A cable cutter has to stay shut in a tool bag, although a spring keeps trying to open its handles. This small part on the lower handle holds it shut. Origin at the part's own pivot, x toward the grips, with the tool closed.

- Pivot: a 4 mm shoulder with 2.2 mm of room under its head. A curved washer beneath the part takes 0.7 mm of this, presses with about 70 N and gives friction.
- It must reach a notch in the edge of the head's 3 mm cover. The notch's corner is at (-16.4, -3.8); one side runs down to (-15.5, -7.5), the other up to (-10.6, 1.2).
- The opening spring puts about 25 N along it, toward the notch.
- The thumb swings it through 115° by a 7.5 mm button, fixed with a 2.9 mm shank at (-10, -5.8).
- Outdoor use. 20,000 a year, and cheap.

The load is small and runs in the plane of the part, so a flat pressing is enough: 1.5 mm 42CrMo4, pierced and blanked, hardened to 45 HRC, zinc plated and soon afterwards baked for some hours at about 200 °C, because steel this hard can crack from the hydrogen that plating leaves in it.

The latch works as a strut. Its nose ends in a short flat face that lies against the notch's lower side, with its upper corner at (-16.4, -3.8), right in the notch. The spring then pushes the nose home along a line close to the pivot, and the washer's friction keeps it from swinging out. There is no hook or snap, so a squeeze on the handles unloads it and the thumb moves it freely. The cost is that friction alone keeps it in place.

The pivot hole is 4.2 mm for the 4 mm shoulder. The outline widens round the 3 mm button hole to carry the button.

CAD program (CadQuery, mm):

```python
"""Latch."""

import cadquery as cq

LATCH_T = 1.5
LATCH = [(3.3, 5.3, 4), (-10.5, 1, 10), (-16.4, -3.8, 0.5), (-15.7, -6.6, 0.5), (-14, -6.8, 0.5), (-11.7, -11.4, 3.6), (-6, -8.9, 3.6), (-5.3, -5.2, 1.5), (5.2, -3.2, 4)]
BUTTON_AT = (-10, -5.8)
RIVET_HOLE = 3
LATCH_HOLE = 4.2

holes = [(LATCH_HOLE, [(0, 0)]), (RIVET_HOLE, [BUTTON_AT])]

plate = cq.Workplane("XY").polyline([c[:2] for c in LATCH]).close().extrude(LATCH_T)
for x, y, radius in LATCH:
    corner = cq.selectors.NearestToPointSelector((x, y, LATCH_T / 2))
    plate = plate.edges("|Z").edges(corner).fillet(radius)

for d, places in holes:
    plate = plate.faces(">Z").workplane(origin=(0, 0, 0)).pushPoints(places).hole(d)

result = plate
```
